- Carries a robot's whole arm, with its servo, on the end of one upright axle.
- Datum: where the turret's axis crosses the axis of the servo lug's front hole.
- Lug: 7.8 mm thick, centred on the datum, reaching 3.7 mm below that hole. Pins stand out of one side at 0 and 16 mm, along a line that rises 13° to the rear. They need 4.9 mm bores with 6.2 x 0.8 mm counterbores, 7.8 mm between faces.
- Axle: cross-shaped, 4.8 mm across, 1.85 mm ribs. It ends 7.1 mm below the datum.
- A wheel on the axle has its top face 14.1 mm below the datum.
- Load: 1.5 N of weight and about 0.1 N m that tips the arm forward.
- Fitted by hand; 100,000 a year.

The pins are beside the lug, but the axle is under it, so the bracket is an L. A 7.8 mm thick plate takes the pins, and a toe reaches below the lug to the axle. The row of three holes rises 13°, which sets the arm's angle without a bent axle.

The toe fills the height between lug and wheel: 9.8 mm, with 0.4 mm free under the lug. The axle goes 6.8 mm into it, but the hole's lead-in takes 0.9 mm of that. The other 5.9 mm grips, so 0.1 N m becomes a couple of about 25 N. At 9.4 mm wide it leaves 2.3 mm of wall beyond the cross.

Moulded ABS grips the axle by friction. The mould draws along the pin holes, and two side cores meet in the cross hole. The upper one slides across the front hole, 1.6 mm above the plate's face, so the core for that end of the hole is a short stub on the steel between them. A 5.4 x 7 mm pocket from the back of the plate hollows the foot, which would otherwise sink.

The model, in FreeCAD:

```python
"""Turret bracket. Three pin holes along z, rising by the turret's dip, over a foot with a cross hole along y.
The origin is the middle of the first hole, y is up and x runs to the rear; the brief's datum lies at z = 8."""

import math
import FreeCAD as App
import Part
from FreeCAD import Vector

PITCH = 8
DRAFT = 0.6
SLOPE = math.tan(math.radians(DRAFT))
HOLE = 4.9  # pin hole of the kit's standard
RECESS, RECESS_DEPTH = 6.2, 0.8  # counterbore for a pin's collar and lip
BEAM_W = 7.4
BEAM_H = 7.8
RING, POCKET_W, WEB = 7.4, 5.2, 1.8  # pockets between the holes leave a ring round each hole and a web
CROSS, CROSS_RIB = 4.75, 1.79  # the cross axle's hole, a friction fit
TURRET_DIP = 13  # the arm servo leans nose down; one bracket gives the angle
BRACKET_DROP, BRACKET_FOOT, BRACKET_TOE = 14, 10, 9.4

ORIGIN, X, Z = Vector(0, 0, 0), Vector(1, 0, 0), Vector(0, 0, 1)


def polar(r, degrees):
    return Vector(r * math.cos(math.radians(degrees)), r * math.sin(math.radians(degrees)), 0)


def row(count, degrees=0):
    """Hole centres at the kit's pitch."""
    return [polar(PITCH * k, degrees) for k in range(count)]


def prism(width, length, z0, z1, slope=DRAFT):
    """A rectangle about the z axis from z0 to z1, narrowing toward z1."""
    x, y, h = width / 2, length / 2, z1 - z0
    d = h * math.tan(math.radians(slope))
    # a wedge narrows along y, so it is stood up
    wedge = Part.makeWedge(-x, 0, -y, -y + d, -x + d, x, h, y, y - d, x - d)
    return wedge.rotated(ORIGIN, X, 90).translated(Vector(0, 0, z0))


def both_ways(half):
    """The shape and its mirror image about z = 0."""
    return half.fuse(half.mirror(ORIGIN, Z)).removeSplitter()


def slot(length, height):
    """A drafted slot from z = 0 up, its first centre at the origin and its second along x."""
    r0, r1 = BEAM_W / 2, BEAM_W / 2 - height * SLOPE
    profile = Part.makePolygon([
        Vector(0, -r0, 0), Vector(0, r0, 0), Vector(0, r1, height), Vector(0, -r1, height), Vector(0, -r0, 0)])
    middle = Part.Face(profile).extrude(Vector(length, 0, 0))
    end = Part.makeCone(r0, r1, height, ORIGIN, Z, 180)
    ends = [end.rotated(ORIGIN, Z, 90), end.rotated(ORIGIN, Z, -90).translated(Vector(length, 0, 0))]
    return middle.multiFuse(ends).removeSplitter()


def cross(across, rib, z0, z1, slope=0):
    ribs = prism(across + 1, rib, z0, z1, slope).fuse(prism(rib, across + 1, z0, z1, slope)).removeSplitter()
    r, h = across / 2, z1 - z0
    if slope:
        bound = Part.makeCone(r, r - h * math.tan(math.radians(slope)), h, Vector(0, 0, z0))
    else:
        bound = Part.makeCylinder(r, h, Vector(0, 0, z0))
    # the seam goes between the ribs
    return ribs.common(bound.rotated(ORIGIN, Z, 45))


def pin_hole(height=BEAM_H):
    """The room of a pin hole with both counterbores, about z = 0."""
    h, step = height / 2 + 0.2, height / 2 - RECESS_DEPTH
    bore = Part.makeCone(HOLE / 2, HOLE / 2 + step * SLOPE, step)
    recess = Part.makeCone(RECESS / 2 - 0.05, RECESS / 2, h - step, Vector(0, 0, step))
    return both_ways(bore.fuse(recess))


def axle_hole(height=BEAM_H):
    """The room of a cross hole with a lead-in at both ends, about z = 0."""
    h = height / 2
    lead_in = cross(CROSS, CROSS_RIB, h - 1, h + 0.2, -10)
    middle = cross(CROSS, CROSS_RIB, 1 - h, h - 1)
    return middle.multiFuse([lead_in, lead_in.mirror(ORIGIN, Z)]).removeSplitter()


def beam_pockets(height=BEAM_H):
    """The room of the pockets between two holes along x, on both faces."""
    z0, z1 = -height / 2, -WEB / 2
    room = prism(PITCH - 3.2, POCKET_W, z0, z1, 2 * DRAFT)
    grow = (z1 - z0) * math.tan(math.radians(2 * DRAFT))
    ring = Part.makeCone(RING / 2, RING / 2 + grow, z1 - z0, Vector(PITCH / 2, 0, z0))
    # turned rather than moved, so that both seams face away from the pocket
    room = room.cut(ring).cut(ring.rotated(ORIGIN, Z, 180))
    return [room, room.mirror(ORIGIN, Z)]


holes = row(3, degrees=TURRET_DIP)
foot = -BRACKET_DROP + BRACKET_FOOT / 2

# outline, drafted both ways from its middle
arm = slot((holes[-1] - holes[0]).Length, BEAM_H / 2).rotated(ORIGIN, Z, TURRET_DIP)
stem = prism(BEAM_W - 0.4, BRACKET_DROP, 0, BEAM_H / 2).translated(Vector(0, -BRACKET_DROP / 2, 0))
base = prism(BRACKET_TOE + 0.2, BRACKET_FOOT, 0, BEAM_H / 2).translated(Vector(0, foot, 0))
bracket = both_ways(arm.multiFuse([stem, base]).removeSplitter())

# pockets and pin holes
for a, b in zip(holes, holes[1:]):
    for room in beam_pockets():
        bracket = bracket.cut(room.rotated(ORIGIN, Z, TURRET_DIP).translated((a + b) * 0.5))
pin = pin_hole()
for centre in holes:
    bracket = bracket.cut(pin.translated(centre))

# toe, with its pocket and cross hole
toe = prism(BRACKET_TOE, BRACKET_FOOT - 0.2, BEAM_H / 2, PITCH + BRACKET_TOE / 2).translated(Vector(0, foot, 0))
pocket = prism(BRACKET_TOE - 4, BRACKET_FOOT - 3, -BEAM_H / 2, BEAM_H / 2).translated(Vector(0, foot, 0))
axle = axle_hole(BRACKET_FOOT).rotated(ORIGIN, X, 90).translated(Vector(0, foot, PITCH))
bracket = bracket.fuse(toe).removeSplitter()
bracket = bracket.cut(pocket).cut(axle)

result = bracket.removeSplitter()
Part.show(result)
```
